Left column of a bridge, 400 a year. Datum: bench, below its middle; x inward, y rearward.

- Base wall at x = -14, up to z = 155: M4, y = ±50, z = 54 and 140. Sill top z = 37.
- Deck bar at x = 14: M5, y = ±50, z = 140; 4 mm dowels, z = 149. Its seat, z = 131 to 155, stays bare: it earths the bridge.
- Beam end at x = 14: M5, y = -26 and -2, z = 381 and 481, driven from the column's side; dowels at y = -14.
- Bumpers at x = 14: M4, y = -50, z = 382 and 480.
- Beam's front strip, 84 x 3, enters 17 deep at y = -58 and must draw out sideways. Countersunk M3 from the front hold it, x = 2, z = 401 and 461.
- Outer cover: M3, y = ±50, z = 396 and 477; lid at z = 494.
- Rear sheets at y = 60: M4, x = 0, z = 60, 125, 383 and 479.
- Leads enter at z = 100 and leave at z = 474, y = 24.

A hand can put 51 N m in at the deck.

The column has to be a cable duct and a screw block at once. An extruded 6063-T6 section, 28 x 120, does both. Its 18 x 90 hollow carries the leads, and its front and rear edges are solid for 15, so every screw at y = ±50 or in the rear face finds full metal. Bending is no issue: even sideways, 51 N m on a section modulus of about 12,500 mm³ is 4 MPa.

The side walls are 5 thick. An 80 x 110 window in the outer wall lets a driver reach the beam's M5 screws, and the cover hides it. Two 36 x 28 windows in the inner wall pass the leads. A slot in the front edge takes the strip's end and continues, narrower, through the outer face so the strip can be drawn out.

Inside the base the outer face is milled back 0.4, so the column drops in without scraping the wall. It is sawn, milled from both flat sides, drilled in a jig and powder-coated, with the seats of deck bar and beam masked and the threads and dowel holes plugged: the bridge is earthed through the bare seats, and a coat would keep the dowels out.

The part in CadQuery (millimetres):

```python
"""Left column."""

import cadquery as cq

WIDTH, DEPTH = 400, 500
SIDE = WIDTH / 2
REAR = DEPTH / 2
BASE_LOW, BASE_TOP = 35, 155
SHELL = 2
REAR_SCREWS_Z = (60, 125)
ANCHOR_DOWEL_Z = 149
COLUMN_IN, COLUMN_OUT = 170, SIDE - SHELL
BRIDGE_FRONT, BRIDGE_REAR, BRIDGE_TOP = 128, REAR - SHELL, 496
BRIDGE_Y = (BRIDGE_FRONT + BRIDGE_REAR) / 2
COLUMN_PLAY, COLUMN_LIFT = 0.4, 0.5  # inside the shell the columns are milled back from the walls, and end above the sills
COLUMN_LOW, COLUMN_TOP = BASE_LOW + SHELL + COLUMN_LIFT, BRIDGE_TOP - SHELL
COLUMN_WALL, COLUMN_BAR = 5, 15  # the hollow profile's walls and solid edges
COLUMN_SCREWS_Y, COLUMN_SCREWS_Z = (138, 238), (54, 140)
CAP_SCREWS_Z = (396, 477)
BEAM_Z = 431
SLOT_H = 14
STRIP_H = 84
STRIP_BACK = 2
STRIP_END, STRIP_SCREW_X, STRIP_SCREW_Z = 187, 182, 30
HOUSING_SCREW_X = 184
HOUSING_SCREW_Z = 48
BACKBONE_Y = 156
BACKBONE_H = 110
BACKBONE_FLANGE = 10
BACKBONE_BOLTS, BACKBONE_DOWEL = (6, 30), 18  # behind the beam's front face
LOOM_Y, LOOM_LOW, LOOM_HIGH, LOOM_WINDOW = 212, 100, 474, (36, 28)  # the cables' way through the column
ACCESS_WINDOW, WINDOW_R = (80, BACKBONE_H), 6  # under the column cover
STRIP_SLOT = STRIP_H + 6, 5.2, STRIP_END + 1 - COLUMN_IN  # takes the strip's end
STRIP_EXIT = 3.6  # the slot goes on under the column cover: the strip is drawn out sideways to reach the X belt
RIB_V = (STRIP_H + SLOT_H) / 2
JACK_W = -3.5
X_BUFFER_W = 18
CLEAR = {3: 3.4, 4: 4.5, 5: 5.5, 8: 9}  # ISO 273, medium
FLUSH_HEAD_D = {3: 6.72, 4: 8.96}
DOWEL_D, DOWEL_L, DOWEL_IN = 4, 12, 7  # ISO 2338, and how far it is pressed in
DOWEL_HOLE = DOWEL_D + 0.02, DOWEL_D + 0.8, 90  # diameter, mouth, angle

BACKBONE_V = (BACKBONE_H - BACKBONE_FLANGE) / 2


def column_section():
    """The extruded profile: outline and hollow, about its middle."""
    a, b, c = (COLUMN_OUT - COLUMN_IN) / 2, (BRIDGE_REAR - BRIDGE_FRONT) / 2, 0.5

    def octagon(x, y, k):
        return [(x, y - k), (x - k, y), (k - x, y), (-x, y - k), (-x, k - y), (k - x, -y), (x - k, -y), (x, k - y)]

    return octagon(a, b, c), octagon(a - COLUMN_WALL, b - COLUMN_BAR, 2)


def window(long, wide):
    """A window with round corners."""
    return cq.Sketch().rect(long, wide).vertices().fillet(WINDOW_R)


def make_left_column():
    """Origin: on the bench under the profile's middle."""
    a, b = (COLUMN_OUT - COLUMN_IN) / 2, (BRIDGE_REAR - BRIDGE_FRONT) / 2
    mid = COLUMN_IN + a
    screws_y = [y - BRIDGE_Y for y in COLUMN_SCREWS_Y]
    beam_y = BACKBONE_Y - BRIDGE_Y

    # the column's faces, all looking outwards
    inner = cq.Workplane("YZ", origin=(a, 0, 0))  # points are (y, z)
    outer = cq.Workplane("ZY", origin=(-a, 0, 0))  # (z, y)
    milled = cq.Workplane("ZY", origin=(COLUMN_PLAY - a, 0, 0))  # (z, y)
    front = cq.Workplane("XZ", origin=(0, -b, 0))  # (x, z)
    rear = cq.Workplane("ZX", origin=(0, b, 0))  # (z, x)

    outline, hollow = column_section()
    part = (
        cq.Workplane("XY", origin=(0, 0, COLUMN_LOW))
        .polyline(outline).close()
        .polyline(hollow).close()
        .extrude(COLUMN_TOP - COLUMN_LOW)
    )

    # both ends clear the bends of the sheet round them
    for z, s in ((COLUMN_LOW, 1), (COLUMN_TOP, -1)):
        part = part.cut(
            cq.Workplane("XZ")
            .polyline([(-a, z), (-a, z + s * SHELL), (SHELL - a, z)]).close()
            .extrude(b, both=True)
        )
    part = part.cut(
        cq.Workplane("XY")
        .box(COLUMN_PLAY, 2 * b, BASE_TOP + COLUMN_LIFT - COLUMN_LOW, centered=(False, True, False))
        .translate((-a, 0, COLUMN_LOW))
    )

    # screws and dowels in the base
    part = (
        part.copyWorkplane(milled)
        .pushPoints([(z, y) for y in screws_y for z in COLUMN_SCREWS_Z])
        .cskHole(4, 5, 90, 10.5)
        .copyWorkplane(inner)
        .pushPoints([(y, COLUMN_SCREWS_Z[1]) for y in screws_y])
        .hole(5, 13.5)
        .copyWorkplane(inner)
        .pushPoints([(y, ANCHOR_DOWEL_Z) for y in screws_y])
        .cskHole(*DOWEL_HOLE, DOWEL_L - DOWEL_IN + 1)
    )

    part = (
        part.copyWorkplane(inner)
        .pushPoints([(beam_y - X_BUFFER_W, BEAM_Z + s * RIB_V) for s in (-1, 1)])
        .hole(4, 11)
        # for the belt's jack screw at the right column; unused in the left one
        .copyWorkplane(inner)
        .pushPoints([(beam_y - JACK_W, BEAM_Z)])
        .hole(7, COLUMN_WALL)
        .copyWorkplane(outer)
        .pushPoints([(z, y) for y in screws_y for z in CAP_SCREWS_Z])
        .hole(3, 8)
    )

    # windows
    part = (
        part.copyWorkplane(outer)
        .pushPoints([(BEAM_Z, 0)])
        .placeSketch(window(ACCESS_WINDOW[1], ACCESS_WINDOW[0]))
        .cutBlind(-COLUMN_WALL)
        .copyWorkplane(inner)
        .pushPoints([(LOOM_Y - BRIDGE_Y, z) for z in (LOOM_LOW, LOOM_HIGH)])
        .placeSketch(window(*LOOM_WINDOW))
        .cutBlind(-COLUMN_WALL)
    )

    # the backbone's bolts and dowels
    part = (
        part.copyWorkplane(inner)
        .pushPoints([(beam_y + w, BEAM_Z + s * BACKBONE_V) for w in BACKBONE_BOLTS for s in (-1, 1)])
        .hole(CLEAR[5], COLUMN_WALL)
        .copyWorkplane(inner)
        .pushPoints([(beam_y + BACKBONE_DOWEL, BEAM_Z + s * BACKBONE_V) for s in (-1, 1)])
        .cskHole(*DOWEL_HOLE, COLUMN_WALL)
    )

    # the strip's slot, its exit and its screws
    part = (
        part.copyWorkplane(inner)
        .pushPoints([(STRIP_BACK + STRIP_SLOT[1] / 2 - b, BEAM_Z)])
        .slot2D(STRIP_SLOT[0], STRIP_SLOT[1], 90)
        .cutBlind(-STRIP_SLOT[2])
        .copyWorkplane(outer)
        .pushPoints([(BEAM_Z, STRIP_BACK + STRIP_EXIT / 2 - b)])
        .slot2D(STRIP_SLOT[0], STRIP_EXIT)
        .cutBlind(-(2 * a - STRIP_SLOT[2] + 0.3))
        .copyWorkplane(front)
        .pushPoints([(mid - STRIP_SCREW_X, BEAM_Z + s * STRIP_SCREW_Z) for s in (-1, 1)])
        .cskHole(CLEAR[3], FLUSH_HEAD_D[3], 90, STRIP_BACK + 1)
    )

    return (
        part.copyWorkplane(rear)
        .pushPoints([
            (z, mid - HOUSING_SCREW_X)
            for z in (*REAR_SCREWS_Z, BEAM_Z - HOUSING_SCREW_Z, BEAM_Z + HOUSING_SCREW_Z)
        ])
        .hole(4, 11)
    )


result = make_left_column()
```
